Lower half of a robot reducer's output carrier, which hands 1,000 N m to the arm.
- Datum: the arm's face, z = 0, with +z into the reducer; angles from +x.
- Arm: 70 mm centring boss, 14 long; twelve M10 screws on a 115 mm circle, from 15°.
- Seal lip: on 140 mm, at z = 16.3, slid on from the arm's end; up to 25 rpm.
- Main bearing: inner ring 130 bore, 144 outside, 24 wide, thrust face at z = 26.5.
- Shaft bearing: cup 80 mm outside, 14 wide, back at z = 30.8; its cage needs about 4 mm of room behind.
- Twelve carrier pins on a 102 mm circle, from 0°: feet 12.505 mm across and 26 long, bottoming at z = 24.9. Each takes 3.3 kN sideways and is pulled down by an M6 × 30 screw from the arm side, with at least 12 mm in the pin.
- A disc turns over the flange, its face at z = 51.
- 1,500 pieces a year.

Everything here wants a tough, accurate body, and nothing wants a hard one: the seal's lip runs at π × 0.14 × 25 / 60 = 0.2 m/s. So I forge 42CrMo4, temper it to 30 HRC, turn and bore it, and grind the seats and the seal's land.

The inner end stops at z = 50.9, which leaves the disc 0.1 mm. The pin holes are 12.5 mm and flat-bottomed, because their floors set the distance to the carrier's other half. Between them and the cup's seat 4.8 mm of steel remains. Counterbores 7 mm deep hide the M6 heads and leave 17.9 mm to clamp, so a 30 mm screw engages by 12.

The M10 holes lie between the pins, 5 mm clear of those counterbores. A pocket of 73 mm gives the bearing's cage its room, and 10.8 mm of solid web stays between it and the arm's 16 mm deep pilot bore. A taper of 3.5 × 6.5 mm leads the seal on.

The model, in CadQuery:

```python
"""Output flange."""

from math import cos, radians, sin, tan
import cadquery as cq

BREAK, EDGE, LEAD = 0.3, 0.5, 1.0  # chamfers: broken edge, outer edge, lead-in
CORNER = 0.8  # radius in turned corners
DRILL_POINT = 140
TAP_DRILL = {5: 4.2, 6: 5, 8: 6.8, 10: 8.5}
HOUSING_H = 88
PLATE_T = 12
SEAL_D = 140
MAIN_D = 130
MAIN_W = 24
SHAFT_OD = 80
SHAFT_W = 17
SHAFT_SHOULDER_D, CAGE_ROOM = 73, 4  # behind a cup
SEAT_FIT = 0.025
RING_H = 35
DISC_T, DISC_GAP, DISC_FLOAT = 16, 2, 0.1
CAM_FLOAT = 0.2
CAM_SPACER_T = 3
PINS = 12
PIN_CIRCLE = 102
PIN_FOOT_D = 12.5
PIN_FOOT_H = 26
TIE_CLEAR_D = 6.6
TIE_CBORE_D = 11
TIE_CBORE_H = 7
FLANGE_PROUD = 12  # beyond the plate's rim, so that the arm passes 2.4 over the heads and washers of the robot's M8 bolts
FLANGE_LEAD_W, FLANGE_LEAD_H, FLANGE_BLEND = 3.5, 6.5, 2  # to DIN 3760, for the seal's lip, which runs at 0.2 m/s on a plunge-ground land
ARM_HOLES = 12
ARM_CIRCLE = 115
ARM_D = 10
ARM_THREAD_H = 15
ARM_DRILL_H = 19
ARM_PILOT_D, ARM_PILOT_H = 70, 16  # H7
Z_HOUSING = FLANGE_PROUD + PLATE_T
Z_MID = Z_HOUSING + HOUSING_H / 2
Z_MAIN_LOW = Z_MID - RING_H / 2 - MAIN_W
Z_DISC_LOW = Z_MID - DISC_GAP / 2 - DISC_T
Z_FLANGE_TOP = Z_DISC_LOW - DISC_FLOAT
Z_CAM_LOW = Z_DISC_LOW - CAM_FLOAT
Z_BEARING_LOW = Z_CAM_LOW - CAM_SPACER_T - SHAFT_W
Z_POCKET = Z_BEARING_LOW - CAGE_ROOM
CHAMFER, FILLET = "chamfer", "fillet"


def polar(radius, angle):
    return radius * cos(radians(angle)), radius * sin(radians(angle))


def circle_of(diameter, count, start=0):
    return [polar(diameter / 2, start + 360 * k / count) for k in range(count)]


PIN_AT = circle_of(PIN_CIRCLE, PINS)
ARM_AT = circle_of(ARM_CIRCLE, ARM_HOLES, 180 / PINS)


def half_section(corners):
    """The sketch of a turned piece, from corners (radius, z) or (radius, z, CHAMFER or FILLET, size)."""
    points = [corner[:2] for corner in corners]
    section = cq.Sketch().polygon([*points, points[0]])
    for r, z, kind, size in [corner for corner in corners if len(corner) == 4]:
        section.reset().vertices(cq.selectors.NearestToPointSelector((r, z, 0)))
        if kind == CHAMFER:
            section.chamfer(size)
        else:
            section.fillet(size)
    return section.reset()


def turned(corners):
    return cq.Workplane("XZ").placeSketch(half_section(corners)).revolve(360, (0, 0, 0), (0, 1, 0))


def on_top(z, places):
    """Where holes go down into a face that looks up."""
    return cq.Workplane("XY", origin=(0, 0, z)).pushPoints(places)


def on_underside(z, places):
    """Where holes go up into a face that looks down."""
    underside = cq.Plane(origin=(0, 0, z), xDir=(1, 0, 0), normal=(0, 0, -1))
    return cq.Workplane(underside).pushPoints([(x, -y) for x, y in places])


def point_height(diameter, angle=DRILL_POINT):
    return diameter / 2 / tan(radians(angle / 2))


def hole_section(diameter, depth, edge, core=None, core_depth=None, point=DRILL_POINT):
    """A hole below z = 0 with a chamfered mouth. With a core it ends in a drill point, at core_depth if it goes on at that size."""
    mouth = [(0, 0), (diameter / 2 + edge, 0), (diameter / 2, -edge), (diameter / 2, -depth)]
    if core is None:
        return [*mouth, (0, -depth)]
    step = [(core / 2, -depth), (core / 2, -core_depth)] if core_depth else []
    return [*mouth, *step, (0, -(core_depth or depth) - point_height(core, point))]


def holes(places, *sizes):
    cutter = turned(hole_section(*sizes)).val()
    return places.eachpoint(lambda loc: cutter.moved(loc), True)


MAIN_JOURNAL_R, CUP_SEAT_R = (MAIN_D + SEAT_FIT) / 2, (SHAFT_OD - SEAT_FIT) / 2
OUTPUT_FLANGE_SECTION = [
    (0, ARM_PILOT_H),
    (ARM_PILOT_D / 2, ARM_PILOT_H, FILLET, CORNER),
    (ARM_PILOT_D / 2, 0, CHAMFER, LEAD),
    (SEAL_D / 2 - FLANGE_LEAD_W, 0),
    (SEAL_D / 2, FLANGE_LEAD_H, FILLET, FLANGE_BLEND),
    (SEAL_D / 2, Z_MAIN_LOW, CHAMFER, EDGE),
    (MAIN_JOURNAL_R, Z_MAIN_LOW, FILLET, CORNER),
    (MAIN_JOURNAL_R, Z_FLANGE_TOP, CHAMFER, LEAD),
    (CUP_SEAT_R, Z_FLANGE_TOP, CHAMFER, EDGE),
    (CUP_SEAT_R, Z_BEARING_LOW, FILLET, CORNER / 2),
    (SHAFT_SHOULDER_D / 2, Z_BEARING_LOW, CHAMFER, BREAK),
    (SHAFT_SHOULDER_D / 2, Z_POCKET, FILLET, CORNER),
    (0, Z_POCKET),
]

result = (
    turned(OUTPUT_FLANGE_SECTION)
    .cut(holes(on_top(Z_FLANGE_TOP, PIN_AT), PIN_FOOT_D, PIN_FOOT_H, EDGE))
    .cut(holes(on_underside(0, PIN_AT), TIE_CBORE_D, TIE_CBORE_H, BREAK))
    .cut(on_top(0, PIN_AT).circle(TIE_CLEAR_D / 2).extrude(Z_FLANGE_TOP))
    .cut(holes(on_underside(0, ARM_AT), ARM_D, ARM_THREAD_H, BREAK, TAP_DRILL[ARM_D], ARM_DRILL_H))
)
```
